Along the top and bottom of every drawer front runs a strip that frames an 18 mm thick panel of 762 × 182 mm; a chest has twelve such strips, so 3,600 are made a year. The panel has a groove round its edge, 6 mm wide and 8 deep, centred 9 mm from its rear face, and the finished front measures 798 × 218 mm. At both ends the strip meets an upright one at 90 degrees. A handle's plate can pass over it 34 mm in front of the panel's rear face and needs 12 mm of clear space behind it, and hands touch the strip daily.

Oak is moulded as one long section and then cut on a mitre saw, so the same strip can also serve the upright sides. The section is 18 mm wide, which fills the space between the panel and the finished outline, and 22 mm thick. It stands 4 mm proud of the panel, protects the panel's edge, and leaves the 12 mm under the handle.

A tongue 5.8 mm thick and 7 long enters the groove with 0.2 mm of play in thickness and 1 mm in depth. It sets the strip's height and holds the mitres level while the glue dries.

The strip is 798 mm long on the outside, with 45 degree mitres that hide the end grain. Both front edges have 1 mm chamfers for the hands.

CAD program (CadQuery, mm):

```python
"""Long border."""

import cadquery as cq

width = 1600
ease = 1  # on the edges that a hand meets
gap = 4  # between fronts, and between the halves of a pull
front_t = 22
front_w = (width - gap) / 2
border, recess = 18, 4
panel_t = front_t - recess
tongue_t = 5.8
tongue_l = 7
tongue_low, tongue_high = (panel_t - tongue_t) / 2, (panel_t + tongue_t) / 2
border_section = [(0, 0), (border, 0), (border, tongue_low), (border + tongue_l, tongue_low), (border + tongue_l, tongue_high),
                  (border, tongue_high), (border, front_t - ease), (border - ease, front_t), (ease, front_t), (0, front_t - ease)]
section = border_section
length = front_w
mitred = True

result = cq.Workplane("YZ", origin=(-length / 2, 0, 0)).polyline(section).close().extrude(length)
if mitred:
    mitres = (
        cq.Workplane("XY")
        .polyline([(-length / 2, 0), (length / 2, 0), (0, length / 2)])
        .close()
        .extrude(front_t)
    )
    result = result.intersect(mitres)
```
